This box holds a 400 W ring lamp in a hinged lid and throws its heat down on a 90 mm pan. Lid shut: bench z 0, centreline x 0, y rearward.

- Plastic lid plate: opening 143 × 129, centre (0, 104), underside z 140; screw holes (±76, 54/154), (±55, 35/173). The rim of the chamber's lining lies at z 138.6, beyond x ±80 and behind y 176; within it the lining is open to the screws' heads, 5.6 across and 2.4 high.
- Lamp: 90 outside, 10 mm tube, centre (0, 100), z 166. Its 12 mm caps leave rearward at x ±10.5, y 161–179, touching nothing, even when the lamp is swung down out of its clips.
- M3 above: clips (±30.6, 125.7), (0, 60); glass posts, 25 long, (±50, 61/147), each with a 0.5 washer on the glass, glass top z 154.5.
- Chimney for vapour: bore 48.4, centre (0, 100), foot z 181.
- Rear wall: M4 probe (0, z 147); M3 cut-out (30/54, z 163); M3 earth (−42, z 163).

The tube reaches 450 °C. Steam is usual. 3,000 a year.

The box must stay bright in heat and steam and pass little warmth to the plastic lid plate. Polished stainless 304 does both; aluminium would conduct about ten times as much. At 0.6 mm it is laser cut and folded from one blank, so 3,000 a year need no press tool.

Inside it measures 140 × 126. The roof's underside is at z 180, which puts the glass at its height under the 25 mm posts and their 0.5 mm washers and leaves 9 mm over the lamp's tube.

Four flanges lie under the lid plate and take the eight screws. They use 0.6 of the 1.4 mm above the rim of the chamber's lining. The screws' heads reach down to z 137, but inside that rim, 1.2 mm clear of it at the sides and 0.2 at the rear. The walls stop short of each other at the corners, so the blank folds freely and needs no welding.

The lamp's caps pass through upright slots, 13.6 wide and 15.6 high. That is 0.8 mm clear at the sides and 2.8 below, where the caps move when the lamp swings out.

A 46 mm vent lies within the chimney's bore, so vapour rises past the lid's wiring.

CAD program (build123d, mm):

```python
"""Reflector."""

import math
from build123d import *

DRAFT = 1
CLEAR = 3.4
PAN_Y = 100
UP = (Align.CENTER, Align.CENTER, Align.MIN)
CUT = Mode.SUBTRACT


def both(*spots):
    return [(side * x, y) for x, y in spots for side in (-1, 1)]


def tan(degrees):
    return math.tan(math.radians(degrees))


SHEET_T = 0.6
LID_Z = 140
BOX_Y, BOX_W, BOX_L, ROOF_Z, BOX_FLANGE = 104, 140, 126, 180, 11
BOX_BACK = BOX_Y + BOX_L / 2 + SHEET_T
BOX_SCREWS = both(*[(BOX_W / 2 + 6, BOX_Y + y) for y in (-50, 50)], *[(55, BOX_Y + side * (BOX_L / 2 + 6)) for side in (-1, 1)])
LAMP_R = 40
LAMP_Z = 166
LAMP_LEG = 10.5
CLIP_ANGLES = (40, 140, 270)
VENT_D = 46
GLASS_POSTS = both((50, BOX_Y - 43), (50, BOX_Y + 43))
PROBE_Z = 147
CUTOUT_X, CUTOUT_Z, CUTOUT_PITCH, LID_EARTH_X = 42, 163, 24, -42


def pegs(spots, d, z0, z1, draft=DRAFT, mode=Mode.ADD):
    """Round bosses or cored holes, d across at z0 and narrowing toward z1."""
    length = abs(z1 - z0)
    with Locations(*[Location((x, y, z0), (180 * (z1 < z0), 0, 0)) for x, y in spots]):
        if draft:
            Cone(d / 2, d / 2 - length * tan(draft), length, align=UP, mode=mode)
        else:
            Cylinder(d / 2, length, align=UP, mode=mode)


def bores(spots, d, z0, z1):
    pegs(spots, d, z0, z1, 0, CUT)


def folded(line, plane, width, t, r):
    """Sheet whose middle runs through the corners of line, bent to the inner radius r."""
    corners = [Vector(p) for p in line]
    ways = [(b - a).normalized() for a, b in zip(corners, corners[1:])]
    with BuildPart() as part:
        with BuildSketch(plane):
            with BuildLine():
                start = corners[0]
                for corner, before, after in zip(corners[1:], ways, ways[1:]):
                    setback = (r + t / 2) * tan(before.get_angle(after) / 2)
                    leg = Line(start, corner - before * setback)
                    start = TangentArc(leg @ 1, corner + after * setback, tangent=before) @ 1
                Line(start, corners[-1])
            trace(line_width=t)
        extrude(amount=width / 2, both=True)
    return part.part


def across(y):
    """Sketch plane with x across and z up, at y; it faces the front."""
    return Plane.XZ.offset(-y)


CLIP_SCREWS = [(LAMP_R * math.cos(math.radians(a)), PAN_Y + LAMP_R * math.sin(math.radians(a))) for a in CLIP_ANGLES]
BACK_SCREWS = [(CUTOUT_X + side * CUTOUT_PITCH / 2, CUTOUT_Z) for side in (-1, 1)]

t, relief = SHEET_T, 1.4
low, top = LID_Z - t / 2, ROOF_Z + t / 2
hat = lambda middle, half: [(middle - half - BOX_FLANGE, low), (middle - half, low), (middle - half, top), (middle + half, top), (middle + half, low), (middle + half + BOX_FLANGE, low)]
with BuildPart() as reflector:
    add(folded(hat(0, (BOX_W + t) / 2), across(BOX_Y), BOX_L + t - 2 * relief, t, t))
    add(folded(hat(BOX_Y, (BOX_L + t) / 2), Plane.YZ, BOX_W + t - 2 * relief, t, t))
    tips = [e for e in reflector.edges().filter_by(Axis.Z) if e.center().Z < LID_Z and max(abs(e.center().X) - BOX_W / 2, abs(e.center().Y - BOX_Y) - BOX_L / 2) > BOX_FLANGE]
    fillet(tips, 4)
    bores(BOX_SCREWS, CLEAR, LID_Z, LID_Z - t)
    bores([*GLASS_POSTS, *CLIP_SCREWS], CLEAR, ROOF_Z, ROOF_Z + t)
    bores([(0, PAN_Y)], VENT_D, ROOF_Z, ROOF_Z + t)
    with BuildSketch(across(BOX_BACK)):
        with Locations(*both((LAMP_LEG, LAMP_Z - 1))):  # the lamp's caps touch nothing when the lid falls, or when it is swung out of its clips
            SlotCenterToCenter(2, 13.6, rotation=90)
        for spots, d in (([(0, PROBE_Z)], 4.2), ([*BACK_SCREWS, (LID_EARTH_X, CUTOUT_Z)], CLEAR)):
            with Locations(*spots):
                Circle(d / 2)
    extrude(amount=t, mode=CUT)

result = reflector.part
```
